The last reducer of a handling robot needs an adapter to a standard tool face. The reducer's output has a centring spigot of 59.96 mm, 4 high, and sixteen M10 threads 20 deep on a 126 circle. The front must follow ISO 9409-1-160-6-M10: six M10 threads on a 160 circle, a 100 H7 centring bore and a 10 mm dowel hole on the same circle. It stands 22 in front of the reducer's face, and tools lie flat on it, so nothing may protrude but the dowel. It carries 360 kg, gripper included, and passes up to 3.3 kNm of torque at the drive's peak. Tools are changed now and then; 30 adapters a year.

Both faces are round patterns on one axis, so this is a disc turned from C45 bar, which also gives lasting threads for tool changes. It is blackened.

A 60 bore fits the reducer's spigot, and in front a 100 recess, 8 deep, takes the tool's. The disc is 200 across, which leaves 15 of metal outside the threads; the last 6 mm at the back are 186.

Sixteen M10 screws fix it from the front. Their heads are 10 high and sit in counterbores of 18, 11 deep, so the face stays flat. The counterbores fit between the recess and the tool's threads with about 4 mm of wall on either side. At about 45 kN each and a friction of 0.15, the screws hold 16 x 45 x 0.15 x 0.063 = 6.8 kNm, twice the peak.

The six tool threads go right through. The dowel hole lies midway between two of them, as do two 8.5 holes that hold the disc to the machine's table.

The model, in CadQuery:

```python
"""Tool flange. z = 0 is the front, on which tools lie; the reducer's face is at z = -22."""

import cadquery as cq

CLEAR = {3: 3.4, 4: 4.5, 5: 5.5, 6: 6.6, 8: 9, 10: 11, 12: 13.5, 16: 17.5, 20: 22}
FIXTURE_D = 8.5  # holes by which heavy pieces are screwed to the machine's table

DISC_OUTPUT_PCD = 126
DISC_SCREWS = (16, 11.25)
TOOL_PCD, TOOL_T, TOOL_PILOT, TOOL_RECESS = 160, 22, 100, 8  # ISO 9409-1-160-6-M10

count, start = DISC_SCREWS
pilot_r = TOOL_PILOT / 2
edge = 0.5  # lead-in on each edge that stands out

# Corners (radius, z): up the outside, then down the inside
profile = [
    (93 - edge, -TOOL_T),
    (93, -TOOL_T + edge),
    (93, -16),
    (100 - edge, -16),
    (100, -16 + edge),
    (100, -edge),
    (100 - edge, 0),
    (pilot_r + edge, 0),
    (pilot_r, -edge),
    (pilot_r, -TOOL_RECESS),
    (30 + edge, -TOOL_RECESS),
    (30, -TOOL_RECESS - edge),
    (30, -TOOL_T + edge),
    (30 + edge, -TOOL_T),
]

flange = (
    cq.Workplane("XZ")
    .polyline(profile)
    .close()
    .revolve(360, (0, 0, 0), (0, 1, 0))
    # Counterbored screws to the disc
    .faces(">Z")
    .workplane(origin=(0, 0, 0))
    .polarArray(DISC_OUTPUT_PCD / 2, start, 360, count)
    .cboreHole(CLEAR[10], 18, 11)
    # Fixture holes
    .faces(">Z")
    .workplane(origin=(0, 0, 0))
    .polarArray(TOOL_PCD / 2, 30, 360, 2)
    .hole(FIXTURE_D)
    # M10 threads for the tool
    .faces(">Z")
    .workplane(origin=(0, 0, 0))
    .polarArray(TOOL_PCD / 2, 0, 360, 6)
    .hole(10)
    # Reamed pin hole
    .faces(">Z")
    .workplane(origin=(0, 0, 0))
    .pushPoints([(0, TOOL_PCD / 2)])
    .hole(10, 12)
)

result = flange
```
